A hollow arm carries a robot's wrist and houses its roll drive. Distances run forward from the face where it joins the elbow housing.
- Housing: a 122 mm bore behind the face, eight M6 threads on a 136 mm circle, one 6 mm dowel.
- Roll reducer: it bolts on from behind at -53 mm, with a 90 mm pilot and twelve M4 on a 102 mm circle.
- Inside, a hub up to 82 mm across turns ahead of the reducer and drives the wrist through a 42 mm steel tube. The hub's clamp collar, from -19 to 0 mm, has an M8 screw that must be reached with the housing off.
- Front: a 45 x 68 x 12 bearing from 447 mm, then a 50 x 68 x 8 seal. The wrist's flange starts at 478 mm, and its screws, on a 90 mm circle, are turned from behind.
- A cable tray is screwed on top with two M5, at 190 and 390 mm, 49 mm above the axis.
- Peak moment: 800 N m about the elbow, 110 mm behind the face, from a load 756 mm ahead.
- Light; 300 a year.

A round tube suits a shaft drive and bends equally little in every direction. Sand-cast in A356 round one core, it includes the joint flange and the seats at both ends, which a drawn tube would need welded on.

The rear is wide for the reducer and collar. Ahead of them it narrows to a taper from 82 to 70 mm outside, with walls of 5 to 5.5 mm. At the start of the taper the peak moment is 800 x 614 / 866 = 567 N m, about 24 MPa.

The nose is 78 mm across, so a key still passes outside it to the wrist's screws. One bore from the front takes bearing and seal, with a shoulder behind the bearing and a circlip groove ahead of it.

Behind the joint face a sleeve enters the housing and carries the reducer. A 14 mm hole in it gives access to the collar's screw; the housing covers the hole afterwards. Two small bosses reach up to the tray.

CAD program (FreeCAD, mm):

```python
"""Forearm. z runs forward from the elbow's axis, so the joint face is at z = 110; y points down."""

import math
import FreeCAD as App
import Part
from FreeCAD import Vector


class Holes:
    """A pattern of holes. Each place is a mouth, with z pointing out of the metal."""

    def __init__(self, places, d, depth, kind="through"):
        self.places = places
        self.d = d
        self.depth = depth
        self.kind = kind  # through, pointed (blind, with the drill's point), reamed or tapped (blind)


class Seat:
    """A bore that is machined in a casting, along z. One with a lead-in is a fit."""

    def __init__(self, d, mouth, floor, lead=0.5):
        self.d = d
        self.mouth = mouth
        self.floor = floor
        self.lead = lead


def pos(x, y, z):
    return App.Placement(Vector(x, y, z), App.Rotation())


def turn(axis, angle):
    return App.Placement(Vector(0, 0, 0), App.Rotation(axis, angle))


X, Y, Z = Vector(1, 0, 0), Vector(0, 1, 0), Vector(0, 0, 1)


def spaced(count, first=0):
    return [first + 360 * k / count for k in range(count)]


def circle_of(diameter, angles, z=0, down=False):
    """Places on a bolt circle at height z, looking up or down."""
    return [turn(Z, a) * pos(diameter / 2, 0, z) * turn(X, 180 * down) for a in angles]


def on_rim(radius, angle, z):
    """A place on a round face about z, looking outward."""
    return turn(Z, angle) * pos(radius, 0, z) * turn(Y, 90)


def zero_marks(*places):
    """Each axis has a gauge hole in both its links; the two stand in line at its zero"""
    return Holes(places, 3, 4, "pointed")


PITCH = {3: 0.5, 4: 0.7, 5: 0.8, 6: 1, 8: 1.25, 10: 1.5, 12: 1.75, 16: 2}
CLEAR = {3: 3.4, 4: 4.5, 5: 5.5, 6: 6.6, 8: 9, 10: 11, 16: 18}
BLEND = 3
SLIP = 0.04  # a pilot is this much under its bore
WIDE_SLIP = 0.18  # and this much on a diameter over 120
SNUG = 0.012  # a bearing's seat, k5 or N6; half of it on 10 mm and under
TO_RIGHT, TO_LEFT = turn(X, -90), turn(X, 90)  # they turn z to +y and -y
WAVE_25 = {
    "flange": (115, 9, 102),  # diameter, thickness, bolt circle
    "body": 90,
    "output": (76, 21, 57),  # diameter, face, bolt circle
}
BEARINGS = {"608": (8, 22, 7), "6000": (10, 26, 8), "6005": (25, 47, 12), "22205": (25, 52, 23), "6800": (10, 19, 5), "6805": (25, 37, 7), "6909": (45, 68, 12), "32006": (30, 55, 17), "NUP204": (20, 47, 14)}
DOWEL = (6, 14)
GEARBOX_FRONT = 110
GEARBOX_BORE, FOREARM_CIRCLE = 122, 136
ROLL_SEAT = 48
ROLL_OUTPUT = ROLL_SEAT + WAVE_25["output"][1]
SLEEVE_END = ROLL_SEAT + WAVE_25["flange"][1]
FOREARM_FLANGE = (150, GEARBOX_FRONT + 12)
NOSE = (78, 557, 586)  # diameter, bearing shoulder, end
FOREARM_SKIN = [(120, FOREARM_FLANGE[1] + 6), (112, 215), (104, 232), (82, 252), (70, 520), (NOSE[0], 538)]  # diameter, z
FOREARM_CORE = [(86, 84), (104, 100), (109, 125), (102, 213), (71, 249), (60, 520)]
FOREARM_HOLES = Holes(circle_of(FOREARM_CIRCLE, spaced(8, 22.5), FOREARM_FLANGE[1]), CLEAR[6], FOREARM_FLANGE[1] - GEARBOX_FRONT)
SLEEVE_TAPS = Holes(circle_of(WAVE_25["flange"][2], spaced(12), SLEEVE_END, True), 4, 9, "tapped")
FOREARM_DOWEL_HOLE = Holes(circle_of(FOREARM_CIRCLE, [0], GEARBOX_FRONT, True), DOWEL[0], DOWEL[1] / 2 + 1, "reamed")
ROLL_ZERO = 150  # where round the forearm its gauge hole lies; the other one is in the wrist's flange
FOREARM_MARK = zero_marks(on_rim(NOSE[0] / 2, ROLL_ZERO, NOSE[1] - 5))
TRAY_FACE, TRAY_SCREWS = -49, (300, 500)
TRAY_TAPS = Holes([pos(0, TRAY_FACE, z) * TO_LEFT for z in TRAY_SCREWS], 5, 8, "tapped")
FOREARM_SEATS = {
    "reducer seat": Seat(WAVE_25["body"] + SLIP, SLEEVE_END, SLEEVE_END + 33),
    "bearing and seal seat": Seat(BEARINGS["6909"][1] - SNUG, NOSE[2], NOSE[1], 1),
}
NOSE_CLIP = (71, NOSE[1] + BEARINGS["6909"][2], 2.5)  # DIN 472 ring for a 68 bore: groove, place, thickness. The wrist's journal slides in the bearing: the casting grows more than the steel tube inside it
HUB_BEARING_Z = ROLL_OUTPUT + 2
TUBE_START = HUB_BEARING_Z + BEARINGS["6805"][2] + 2
TUBE_SEAT_END = TUBE_START + 32
COLLAR = (45, 73, 19)
COLLAR_AT = pos(0, 0, TUBE_SEAT_END - 2 - COLLAR[2] / 2) * turn(Z, 180)
COLLAR_SCREW = pos(30, 7, 0) * TO_RIGHT
COLLAR_WAY = Holes([COLLAR_AT * COLLAR_SCREW * pos(0, 0, 50)], 14, 22)  # the elbow housing covers it


def half_section(points):
    """A face with (radius, z) corners, to be revolved about z."""
    corners = [Vector(r, 0, z) for r, z in points]
    return Part.Face(Part.makePolygon(corners + corners[:1]))


def faired(points, radius=20):
    """A half section with its corners between the flange and the nose's bearing rounded."""
    corners = [Vector(r, 0, z) for r, z in points]
    rounds = []
    for before, corner, after in zip(corners[-1:] + corners[:-1], corners, corners[1:] + corners[:1]):
        if 200 < corner.z < NOSE[1]:
            a = (before - corner).normalize()
            b = (after - corner).normalize()
            half = a.getAngle(b) / 2
            reach = radius / math.tan(half)
            middle = corner + (a + b).normalize() * (radius / math.sin(half) - radius)
            rounds.append((corner + a * reach, middle, corner + b * reach))
        else:
            rounds.append((corner,))
    edges = []
    for this, following in zip(rounds, rounds[1:] + rounds[:1]):
        if len(this) == 3:
            edges.append(Part.Arc(*this).toShape())
        edges.append(Part.LineSegment(this[-1], following[0]).toShape())
    return Part.Face(Part.Wire(edges))


def revolved(face):
    return face.revolve(Vector(0, 0, 0), Z, 360)


def bore(part, seats):
    for seat in seats.values():
        r, out = seat.d / 2, math.copysign(1, seat.mouth - seat.floor)
        part = part.cut(revolved(half_section([(0, seat.floor), (r, seat.floor), (r, seat.mouth - out * seat.lead), (r + seat.lead, seat.mouth), (0, seat.mouth)])))
    return part


def drill(part, *patterns):
    for holes in patterns:
        r, depth = holes.d / 2, holes.depth
        if holes.kind == "pointed":
            tools = [revolved(half_section([(0, 0), (0, -depth - 0.3 * holes.d), (r, -depth), (r, 0)]))]
        else:
            tools = [Part.makeCylinder(r, depth, Vector(0, 0, -depth))]
        if holes.kind == "tapped":
            deep = depth + 2.5 * PITCH[holes.d]
            tools.append(Part.makeCylinder((holes.d - PITCH[holes.d]) / 2, deep, Vector(0, 0, -deep)))
        for tool in tools:
            part = part.cut([tool.transformed(place.toMatrix()) for place in holes.places])
    return part


def forearm_casting():
    sleeve, flange, end = GEARBOX_BORE / 2 - WIDE_SLIP / 2, FOREARM_FLANGE[0] / 2, NOSE[2]
    outside = [(sleeve, SLEEVE_END), (sleeve, GEARBOX_FRONT + 1), (FOREARM_SKIN[0][0] / 2, GEARBOX_FRONT + 1), *[(d / 2, z) for d, z in FOREARM_SKIN], (NOSE[0] / 2, end)]
    inside = [(FOREARM_CORE[0][0] / 2, SLEEVE_END), *[(d / 2, z) for d, z in FOREARM_CORE], (FOREARM_CORE[-1][0] / 2, end)]
    skin, room = (revolved(faired([(0, SLEEVE_END), *points, (0, end)])) for points in (outside, inside))
    ring = Part.makeCylinder(flange, FOREARM_FLANGE[1] - GEARBOX_FRONT, Vector(0, 0, GEARBOX_FRONT))
    bosses = [Part.makeCone(12, 10, -TRAY_FACE - 33, Vector(0, -33, z), Vector(0, -1, 0)) for z in TRAY_SCREWS]
    casting = skin.multiFuse([ring] + bosses).removeSplitter()
    # the inside corners where the tray's bosses meet the skin
    corners = [e for e in casting.Edges if -42 < e.CenterOfMass.y < -30]
    casting = casting.makeFillet(BLEND, corners)
    return casting.cut(room)


forearm = bore(forearm_casting(), FOREARM_SEATS)
forearm = forearm.cut(Part.makeCylinder(NOSE_CLIP[0] / 2, NOSE_CLIP[2] + 0.15, Vector(0, 0, NOSE_CLIP[1])))
forearm = drill(forearm, FOREARM_HOLES, FOREARM_DOWEL_HOLE, SLEEVE_TAPS, TRAY_TAPS, FOREARM_MARK, COLLAR_WAY)

result = forearm.removeSplitter()
Part.show(result)
```
